A gearmotor has to stand behind a reel's bearing housing and drive it through a clutch. Design its mount.

Datum: the reel's axis on the rear face of a 10 mm plate; x to the right, y vertical, z away from the plate. The plate has M5 threads at x 55 and 72, y ±22. The motor's face belongs at z 62.5. It has a 30 mm pilot, 2 mm high, and M5 threads at x and y ±23. It weighs 0.95 kg, is 80 mm long and gives up to 1.2 N m.

The housing's flange has a 30 mm radius. The clutch is 25 mm across and ends at z 54.5; its set screws must be reachable. A guard will be held by two M3 screws along x, at y ±25.5, z 33. Allow for a 50 N knock on the motor's far end. We build 200 a year.

The plate offers threads on one side of the axis only, so a Z section does the job: a foot on the plate, a web, and a face for the motor. It leaves the clutch open from the other three sides.

The web stands at x 38, 8 mm clear of the housing's flange. The motor face ends 5 mm above the clutch. A 30.3 mm hole centres the motor by its pilot.

The knock settles the thickness. 50 N at 142 mm is 7.1 N m. The weakest place is the foot's first pair of holes, where 54 mm of width is left; at 3 mm that is 88 MPa, and at 2 mm it would be 197 MPa, too much for soft sheet. The motor's own torque adds only about 6 MPa.

DC01 is laser-cut, folded twice and powder-coated. The foot's holes are 6 mm for M5, so the motor can be lined up with the spindle before tightening. Two 4 mm holes take the guard's screws.

CAD program (OpenSCAD, mm):

```openscad
// Take-up bracket.

$fn = 96;

CLEAR = 5.5;  // M5
RAIL_IN = 9.5;
RAIL_T = 12;
RAIL_OUT = RAIL_IN + RAIL_T;
ARM_T = 10;
ARM_REAR = RAIL_OUT + ARM_T;
GEARMOTOR_HOLES = [for (x = [-23, 23], y = [-23, 23]) [x, y]];
TAKE_UP_MOTOR_Y = 94;
TAKE_UP_BRACKET_T = 3;
TAKE_UP_WEB = 38;
TAKE_UP_FEET = [for (x = [55, 72], y = [-22, 22]) [x, y]];
TAKE_UP_BRACKET_W = 66;
COUPLING_GUARD_SCREWS = [[-25.5, 33], [25.5, 33]];  // y, z

high = TAKE_UP_MOTOR_Y - ARM_REAR;
half = TAKE_UP_BRACKET_W / 2;
t = TAKE_UP_BRACKET_T;
eps = 0.01;

function arc(center, r, from, to, steps = 24) =
    [for (k = [0:steps])
        let (a = from + (to - from) * k / steps)
        center + r * [cos(a), sin(a)]];

// The section of the sheet in x and z, bent at an inner radius of one thickness.
module folded() {
    upper_bend = [TAKE_UP_WEB - t, high - 2 * t];
    lower_bend = [TAKE_UP_WEB + 2 * t, 2 * t];
    polygon(concat(
        [[-half, high - t]],
        arc(upper_bend, t, 90, 0),
        arc(lower_bend, 2 * t, 180, 270),
        [[81, 0], [81, t]],
        arc(lower_bend, t, 270, 180),
        arc(upper_bend, 2 * t, 0, 90),
        [[-half, high]]
    ));
}

// A hole that goes down from the origin.
module drill(d, depth) {
    translate([0, 0, -depth - eps])
        cylinder(d = d, h = depth + 2 * eps);
}

module bracket() {
    difference() {
        rotate([90, 0, 0])
            linear_extrude(TAKE_UP_BRACKET_W, center = true)
                folded();

        translate([0, 0, high])
            drill(30.3, t);
        for (p = GEARMOTOR_HOLES)
            translate([p[0], p[1], high])
                drill(CLEAR, t);
        for (p = TAKE_UP_FEET)
            translate([p[0], p[1], t])
                drill(6, t);
        for (p = COUPLING_GUARD_SCREWS)
            translate([TAKE_UP_WEB + t, p[0], p[1]])
                rotate([0, 90, 0])
                    drill(4, t);
    }
}

bracket();
```
